Left wall of a sprayer's body. In mm: x ahead of the wheels' middle, y from the centreline, z from the floor.

- Outer face at y 260, between walls at x −495 and 472.
- Stands on a deck at z 316, whose edge is at y 252, and at y 258.5 from x 51.5 to 73: M6 screws from below at x ±40 and ±390, y 238; one M5 from outside at x 449, z 383.
- From the rear to x 42 a hood closes on it at z 465, on a 10 mm foam strip.
- Ahead of x 44 it reaches a roof at z 752. From x 195 it falls to z 565 at the front, and the body narrows to y 210. A triangular sheet closes the step; its lower edge falls along the outer face from z 565 at x 195 to z 515 at the front.
- A bulkhead's rubber edge, at x 58 to 66, slides along it.
- Access to fuses: x 110 to 420, z 342 to 490.
- Two 22 mm panel devices, a socket and a switch, at z 605, x 280 and 335, not beyond y 265.
- Wet; 50 a year.

One blank of 1.5 mm DC01 makes band, cabinet wall and sloping cheek, which saves two outside welds. It is laser-cut, folded and powder-coated after welding.

The cheek turns in by atan(50/277) = 10.2° at x 195. That also sets the socket and the switch 15 and 25 mm further in.

A 32 mm foot flange holds the M6 clinch nuts, 22 mm in from the face. A 15 mm flange at z 465 carries the hood's foam and stiffens the band. The foot flange is interrupted from x 56 to 68.5, so only flat wall passes the bulkhead's rubber. The bend reliefs there are closed with sealer.

The foot flange ends at x 431, to clear the M5 screw's bracket. Ahead of that, a deck with its edge at y 252 leaves a gap of 6.5 mm to the wall on both sides of the bracket, which lets spray in to the electrics. So before this wall is made, the deck must be widened to y 258.5 from x 425 to 470, as it is at the bulkhead; its designer is asked to do so. The wall's lower edge, at z 316, is drawn to meet the wider deck's edge. Once the body is screwed down, a bead of sealer, laid from outside, closes this joint as far as the front wall, and the bend relief at x 431 too. It must be cut, and laid anew, whenever the body comes off.

The service opening is 310 × 148 mm with 6 mm corners. Six holes round it take M5 clinch nuts for a door. A 5.5 mm hole near the front takes the M5 screw.

CAD program (CadQuery, mm):

```python
"""Body side left."""

from math import atan2, cos, degrees, radians, sin, tan
import cadquery as cq

CHASSIS_TOP = 312
DECK_T = 4
DECK_TOP = CHASSIS_TOP + DECK_T
SKIN = 1.5  # sheet, and its inside bend radius
WELD_GAP = 0.1
REAR, FRONT, HALF = -495, 472, 260
BAND_TOP = 465
SEAM_X, SEAM_GAP = 44, 3
CABINET_TOP = 752
KNEE_X = 195  # where the panel starts to slope and the cheeks turn in
NOSE_Z, NOSE_HALF = 565, 210
WEDGE_LOW = 515
FOOT_LIP = 32
BAND_LIP = 15
BODY_BOLTS_X, BODY_BOLT_Y = (-390, -40, 40, 390), 238
TRIM_SCREW_X, TRIM_SCREW_Z = 449, 383
DOOR_X, DOOR_Z, DOOR_LAP = (110, 420), (342, 490), 18  # the service opening
ISOLATOR_X, SOCKET_X, SWITCH_Z = 335, 280, 605  # on the cheek, within y 265
TUBE = 25
BULKHEAD_SEAL = 6
MAST_X = 138
OUTER_D = 90
RAIL_FRONT = MAST_X - OUTER_D / 2 - 2
BULKHEAD_X = RAIL_FRONT - TUBE - SKIN  # its rear face
UP = (0, 0, 1)
CLEAR = {3: 3.4, 4: 4.5, 5: 5.5, 6: 6.6, 8: 9}
CLINCH_HOLE = {3: 4.2, 4: 5.4, 5: 6.4, 6: 8.7}

PANEL_SLOPE = degrees(atan2(CABINET_TOP - NOSE_Z, FRONT - KNEE_X))
CHEEK_TURN = degrees(atan2(HALF - NOSE_HALF, FRONT - KNEE_X))
CHEEK_OUT = (sin(radians(CHEEK_TURN)), cos(radians(CHEEK_TURN)), 0)
HOOD_FRONT = SEAM_X - SEAM_GAP / 2
BULKHEAD_NOTCH = (BULKHEAD_X - BULKHEAD_SEAL - 1, BULKHEAD_X + SKIN + 1)  # where the body's sides are flat down to the deck


def lapped(span, lap):
    return (span[0] - lap, span[1] + lap)


def mitre(angle):
    """How far each of two facets stands back from their corner, which the weld fills."""
    return SKIN * tan(radians(angle / 2))


def under_wedge(x):
    return x, WEDGE_LOW + (FRONT - x) * (NOSE_Z - WEDGE_LOW) / (FRONT - KNEE_X) - mitre(45) - WELD_GAP


def flange(start, end, z, lip, inward):
    """A bend and square flange along x, with its outer face at z; inward is 1 if the wall rises from it, -1 if it hangs."""
    r, c = 2 * SKIN, cos(radians(45))
    y, hinge = HALF - r, z + inward * r
    return (
        cq.Workplane("YZ", origin=(start, 0, 0))
        .moveTo(HALF, hinge)
        .threePointArc((y + r * c, hinge - inward * r * c), (y, z))
        .lineTo(HALF - lip, z)
        .lineTo(HALF - lip, z + inward * SKIN)
        .lineTo(y, z + inward * SKIN)
        .threePointArc((y + SKIN * c, hinge - inward * SKIN * c), (HALF - SKIN, hinge))
        .close()
        .extrude(end - start)
    )


def body_side():
    """The left side: band, cabinet side and cheek, with flanges along the deck and under the hood.

    At the bulkhead the foot flange stops, and only the flat wall slides down the soaped seal. The bend reliefs are closed with seam sealer.
    Ahead of the foot flange the wall's lower edge meets the deck's edge once the deck is widened, and sealer then closes that joint too.
    """
    r, x0, x1 = 2 * SKIN, REAR + SKIN + WELD_GAP, FRONT - SKIN - WELD_GAP
    knee, top, seam = KNEE_X - r * tan(radians(CHEEK_TURN / 2)), CABINET_TOP - SKIN - WELD_GAP, SEAM_X + SEAM_GAP / 2
    lip_from, lip_to, foot_to = x0 + 2, HOOD_FRONT, TRIM_SCREW_X - 18
    reliefs = lapped(BULKHEAD_NOTCH, SKIN)
    foot, relief_top = DECK_TOP + r, DECK_TOP + r + SKIN
    face = [
        (x0, foot), (reliefs[0], foot), (reliefs[0], relief_top),
        (BULKHEAD_NOTCH[0], relief_top), (BULKHEAD_NOTCH[0], DECK_TOP),
        (BULKHEAD_NOTCH[1], DECK_TOP), (BULKHEAD_NOTCH[1], relief_top),
        (reliefs[1], relief_top), (reliefs[1], foot),
        (foot_to, foot), (foot_to, relief_top), (foot_to + SKIN, relief_top),
        (foot_to + SKIN, DECK_TOP), (x1, DECK_TOP), under_wedge(x1),
        under_wedge(knee - SKIN), (knee - SKIN, NOSE_Z + 1), (knee, NOSE_Z + 1), (knee, top - 0.3), (knee - 1, top), (seam, top),
        (seam, BAND_TOP - r - SKIN), (lip_to, BAND_TOP - r - SKIN),
        (lip_to, BAND_TOP - r), (x0, BAND_TOP - r),
    ]
    side = cq.Workplane("XZ", origin=(0, HALF, 0)).polyline(face).close().extrude(SKIN)
    for start, end in ((lip_from, reliefs[0]), (reliefs[1], foot_to)):
        side = side.union(flange(start, end, DECK_TOP, FOOT_LIP, 1))
    side = side.union(flange(lip_from, lip_to, BAND_TOP, BAND_LIP, -1))

    high = top - 0.3 - NOSE_Z - 1

    def on_bend(radius, angle):
        return knee + radius * sin(radians(angle)), HALF - r + radius * cos(radians(angle))

    bend = (
        cq.Workplane("XY", origin=(0, 0, NOSE_Z + 1))
        .moveTo(*on_bend(r, 0))
        .threePointArc(on_bend(r, CHEEK_TURN / 2), on_bend(r, CHEEK_TURN))
        .lineTo(*on_bend(SKIN, CHEEK_TURN))
        .threePointArc(on_bend(SKIN, CHEEK_TURN / 2), on_bend(SKIN, 0))
        .close()
        .extrude(high)
    )
    fall = tan(radians(PANEL_SLOPE)) * cos(radians(CHEEK_TURN))
    start = high - 0.3
    cheek = (
        cq.Workplane(cq.Plane((*on_bend(r, CHEEK_TURN), NOSE_Z + 1), UP, CHEEK_OUT))
        .polyline([(0, 0), (start, 0), (2, (start - 2) / fall), (-0.9, (start - 2) / fall), (-0.9, 6)])
        .close()
        .extrude(-SKIN)
    )
    side = side.union(bend).union(cheek)

    body_holes = (
        cq.Workplane("XY", origin=(0, 0, DECK_TOP))
        .pushPoints([(x, BODY_BOLT_Y) for x in BODY_BOLTS_X])
        .circle(CLINCH_HOLE[6] / 2)
        .extrude(SKIN)
    )
    trim_hole = cq.Workplane("XZ", origin=(TRIM_SCREW_X, HALF, TRIM_SCREW_Z)).circle(CLEAR[5] / 2).extrude(SKIN)
    return side.cut(body_holes).cut(trim_hole)


def doorway():
    """The service opening and the holes for its door's screws."""
    opening = (
        cq.Workplane("XZ", origin=(sum(DOOR_X) / 2, HALF, sum(DOOR_Z) / 2))
        .rect(DOOR_X[1] - DOOR_X[0], DOOR_Z[1] - DOOR_Z[0])
        .extrude(SKIN)
        .edges("|Y")
        .fillet(6)
    )
    xs = (*lapped(DOOR_X, DOOR_LAP / 2), sum(DOOR_X) / 2)
    screws = (
        cq.Workplane("XZ", origin=(0, HALF, 0))
        .pushPoints([(x, z) for x in xs for z in lapped(DOOR_Z, DOOR_LAP / 2)])
        .circle(CLINCH_HOLE[5] / 2)
        .extrude(SKIN)
    )
    return opening, screws


side = body_side()
for x in (ISOLATOR_X, SOCKET_X):
    y = HALF - (x - KNEE_X) * tan(radians(CHEEK_TURN))
    side = side.cut(cq.Workplane(cq.Plane((x, y, SWITCH_Z), UP, CHEEK_OUT)).circle(22.3 / 2).extrude(-SKIN))
for tool in doorway():
    side = side.cut(tool)

result = side
```
